Background: the side brush of a robot vacuum cleaner is driven through two gear stages. This part is the intermediate gear, turning at about 910 rpm on a fixed steel pin.

Requirements, with z 0 at its lower end:
- Pin: 2 mm, plain; supporting bosses, 4.6 mm in diameter, at z -0.2 and 7.6
- Driven by an acetal pinion: 12 teeth, module 0.5, profile shift +0.3, z 4.1 to 8.1
- Drives an acetal gear: 66 teeth, module 0.5, profile shift -0.3, z 0.1 to 3.5
- Both mates turn on one axis, 19.5 mm from the pin
- Reduction 5.5 to 1 in each stage; 20 degree pressure angle
- Output torque: 0.03 N m running, 0.07 N m when jammed
- Housing wall: 17.6 mm from the pin
- Greased, closed case; quiet running
- 200,000 a year

The centre distance and ratio fix the teeth: 66 on the driven side, 12 on the driving side. I mould both as one piece, so no joint has to carry torque between them.

Both mates are acetal, so I choose PBT; unlike plastics run together with less wear and noise. PA6 is also unlike acetal, but it takes up water: in room air it would grow by about 0.7%, or 0.12 mm on the large gear's 16.5 mm pitch radius. That would take 2 x 0.12 mm x tan 20° = 0.09 mm of the 0.1 mm backlash, and in damp air, at 1% and more, the teeth would bind. PBT grows by less than 0.1%, or 0.017 mm, which takes no more than 0.012 mm of the backlash. In a jam the small teeth carry 0.07 N m / 16.5 mm = 4.2 N over 3.4 mm, about 8 MPa with a form factor of 0.3; PBT yields at about 50 MPa.

The large gear is 3 mm wide and the pinion 4.4 mm long, which covers the full face of the output gear. Between an 8 mm hub and the rim, the wheel is thinned to a 1.6 mm web from both faces. Even sections shrink evenly and keep the teeth round.

The bore is 2.12 mm for free running. At 7.4 mm long, the part has 0.2 mm of play at each end.

The part in build123d (millimetres):

```python
"""Brush idler."""

import math
from build123d import *

LEAD_IN = 0.3
MODULE = 0.5
PINION = 12
BRUSH_TEETH = 66
SHIFT = 0.3
BACKLASH = 0.1  # enough for PBT; PA6 would swell and use it up
ADD = Mode.ADD
CUT = Mode.SUBTRACT


def polar(r, angle, about=(0, 0)):
    return (about[0] + r * math.cos(math.radians(angle)), about[1] + r * math.sin(math.radians(angle)))


def figure(*path):
    """A closed outline. A step is a corner, or a pair of points: the middle and the end of an arc."""
    with BuildSketch() as sketch:
        with BuildLine():
            at = path[0]
            for step in (*path[1:], path[0]):
                if isinstance(step[0], tuple):
                    ThreePointArc(at, *step)
                    at = step[1]
                elif math.dist(at, step) > 1e-6:
                    Line(at, step)
                    at = step
        make_face()
    return sketch.sketch


def slab(outlines, z0, z1, draft=0, mode=ADD, on=Plane.XY):
    """Extrudes outlines that lie at z0 to z1; they narrow by the draft on the way."""
    solids = []
    for outline in outlines if isinstance(outlines, list) else [outlines]:
        solid = extrude(outline, abs(z1 - z0), dir=(0, 0, 1), taper=draft, mode=Mode.PRIVATE)
        solids += (on.location * Pos(0, 0, z0) * (solid if (solid.center().Z > 0) == (z1 > z0) else solid.mirror(Plane.XY))).solids()
    add(solids, mode=mode)


def turned(*path, at=((0, 0),), mode=ADD, on=Plane.XY, arc=360, start=0):
    """Revolves a section (r, z) about z, at each of the points."""
    solid = revolve(Plane.XZ * figure(*path), Axis.Z, arc, mode=Mode.PRIVATE).solid()
    add([on.location * Pos(*p) * Rot(0, 0, start) * solid for p in at], mode=mode)


def bores(points, d, z0, z1, on=Plane.XY, lead=LEAD_IN, draft=0):
    """Holes from z0 to z1, with a lead-in at z0; with draft, d holds half way."""
    way, taper = math.copysign(lead, z1 - z0), abs(z1 - z0) / 2 * math.tan(math.radians(draft))
    turned((0, z0), (d / 2 + taper + lead, z0), (d / 2 + taper, z0 + way), (d / 2 - taper, z1), (0, z1), at=points, mode=CUT, on=on)


def gear(teeth):
    """Involute teeth, 20 degrees. A pinion has a tooth on the x axis, a wheel has a gap there."""
    shift, start = (SHIFT, 0) if teeth == PINION else (-SHIFT, 180 / teeth)
    pressure, pitch = math.radians(20), MODULE * teeth / 2
    base, tip, root = pitch * math.cos(pressure), pitch + MODULE * (1 + shift), pitch - MODULE * (1.25 - shift)
    involute = lambda angle: math.tan(angle) - angle
    thick = math.pi / 2 + 2 * shift * math.tan(pressure) - BACKLASH / MODULE / 2
    half = lambda r: math.degrees(thick / teeth + involute(pressure) - involute(math.acos(base / max(r, base))))
    low = max(root, base)
    middle, path = (low + tip) / 2, []
    for k in range(teeth):
        flank = lambda r, side: polar(r, start + 360 * k / teeth + side * half(r))
        path += [flank(root, -1), flank(low, -1), (flank(middle, -1), flank(tip, -1)), flank(tip, 1), (flank(middle, 1), flank(low, 1)), flank(root, 1)]
    return figure(*path)


CENTRE = [(0, 0)]


def gear_web(teeth, z0, z1, hub):
    """Thins a wheel between hub and rim, from both faces."""
    rim, depth = MODULE * teeth / 2 - 2.4, (z1 - z0 - 1.6) / 2
    for z, way in ((z0, 1), (z1, -1)):
        turned((hub / 2, z), (rim, z), (rim - 0.2, z + way * depth), (hub / 2 + 0.2, z + way * depth), mode=CUT)


IDLER_L = 7.4
IDLER_FACE = 3

with BuildPart() as idler:
    slab(gear(BRUSH_TEETH), IDLER_L - IDLER_FACE, IDLER_L)
    gear_web(BRUSH_TEETH, IDLER_L - IDLER_FACE, IDLER_L, 8)
    slab(gear(PINION), 0, IDLER_L - IDLER_FACE)
    bores(CENTRE, 2.12, IDLER_L, 0)

result = idler.part
```
